- Lifts a small camera to about the tops of a robot's tyres: they reach 210 mm height, and its lens is centred at 202 mm. It stands on a horizontal cross tube of 90 mm diameter.
- Datum: the tube's axis, directly under the camera.
- Camera housing: flat base at 181 mm height, two M4 screws from above. They sit 11 mm either side of the centre and 6 mm behind it, the pattern turned 24° clockwise about the upright axis, seen from above.
- Tube: two M5 threaded inserts, 40° either side of the top. Their heads form small flats 44.7 mm from the axis.
- Neighbours on the tube start 26 mm to one side and 42 mm to the other. At the top, 27 mm radius is free.
- Load: a branch pushing 50 N at 202 mm height, from any side.
- Sun, rain and frost. Only 3 a year.

Three a year, with a curved foot and an odd camera angle, suit filament printing. PETG is tough enough for knocks.

The column is 25 mm across. It narrows slightly to 24.7 mm where it meets the saddle. The branch acts 149 mm above that, so the bending stress is 50 x 149 / 1,474 = 5.1 MPa. That is modest even across printed layers, but should be tested.

The foot is a saddle 8 mm thick and 30 mm wide, wrapping the tube 80° to each side. A round saddle could still turn on a round tube, so the two screws must keep the post from rocking. Each M5 screw passes a 7.2 mm hole for a metal sleeve that stands on the insert's head. The sleeve takes the screw's clamping force, so the plastic doesn't creep and loosen. The sleeves also hold the post upright: the branch loads each with about 50 x 202 / (2 x 48) = 105 N, and the 0.1 mm of play round them lets the camera rock 0.4 mm each way.

At the top the column flares to 46 mm for the housing. The flare leans 32° from upright, so it prints without support. Two holes, 5.6 mm wide and 10 mm deep, are for melted-in M4 inserts. At 5 mm they would be about 0.6 mm too tight for the usual insert. If the insert's maker gives another size, that one applies.

The part in OpenSCAD (millimetres):

```openscad
// Camera post.

$fn = 96;
eps = 0.01;

SIDES = [-1, 1];  // behind and ahead of the tube's top
INSERT_L = 8;
INSERT_HOLE = 5.6;  // for a melted-in M4 insert
TYRE_R = 210;
AXLE_Z = TYRE_R;
TUBE_D = 90;
POST_D = 25;
POST_TOP = 391;
FLARE_D = 46;
FLARE_H = 20;
FLARE_RIM = 3;
SADDLE_T = 8;
SADDLE_ARC = 80;
SADDLE_SCREW = 40;
SADDLE_SLEEVE = 7;
SADDLE_SEAT = 6;
SADDLE_WASHER = 15;
SADDLE_FOOT = TUBE_D / 2 - 0.3;  // each sleeve stands on a rivet nut that is sunk in the tube
CAMERA_YAW = -24;
CAMERA_SADDLE = [-15, 15];
HOUSING_HOLES = [[-11, 6], [11, 6]];

top = POST_TOP - AXLE_Z;
outer = TUBE_D / 2 + SADDLE_T;

function polar(radius, angle) = radius * [cos(angle), sin(angle)];

// A place on the cross tube, measured from the point of its axis under the camera and looking outward.
module on_tube(x, angle, radius) {
    translate([x, 0, 0]) rotate([angle, 0, 0]) translate([0, 0, radius]) children();
}

module saddle() {
    translate([CAMERA_SADDLE[0], 0, 0])
        rotate([90, 0, 90])
            linear_extrude(CAMERA_SADDLE[1] - CAMERA_SADDLE[0])
                intersection() {
                    circle(outer, $fn = 360);
                    polygon([[0, 0], polar(3 * outer, 90 - SADDLE_ARC), [0, 3 * outer], polar(3 * outer, 90 + SADDLE_ARC)]);
                }
}

module post() {
    rotate_extrude()
        polygon([
            [0, TUBE_D / 2 - 2], [POST_D / 2 - 1, TUBE_D / 2 - 2], [POST_D / 2, outer + 2],
            [POST_D / 2, top - FLARE_H], [FLARE_D / 2, top - FLARE_RIM],
            [FLARE_D / 2, top], [0, top]
        ]);
}

module screw_hole() {
    seat = outer - SADDLE_FOOT - SADDLE_SEAT;
    translate([0, 0, -SADDLE_T - 1])
        cylinder(r = SADDLE_SLEEVE / 2 + 0.1, h = SADDLE_T + 1);
    translate([0, 0, -seat])
        cylinder(r = SADDLE_WASHER / 2 + 0.3, h = seat + 1);
}

difference() {
    union() {
        saddle();
        post();
    }
    rotate([90, 0, 90])
        cylinder(d = TUBE_D, h = 2 * FLARE_D, center = true, $fn = 360);
    for (s = SIDES)
        on_tube(0, s * SADDLE_SCREW, outer) screw_hole();
    rotate([0, 0, CAMERA_YAW])
        for (p = HOUSING_HOLES)
            translate([p[0], p[1], top - INSERT_L - 2])
                cylinder(d = INSERT_HOLE, h = INSERT_L + 2 + eps);
}
```
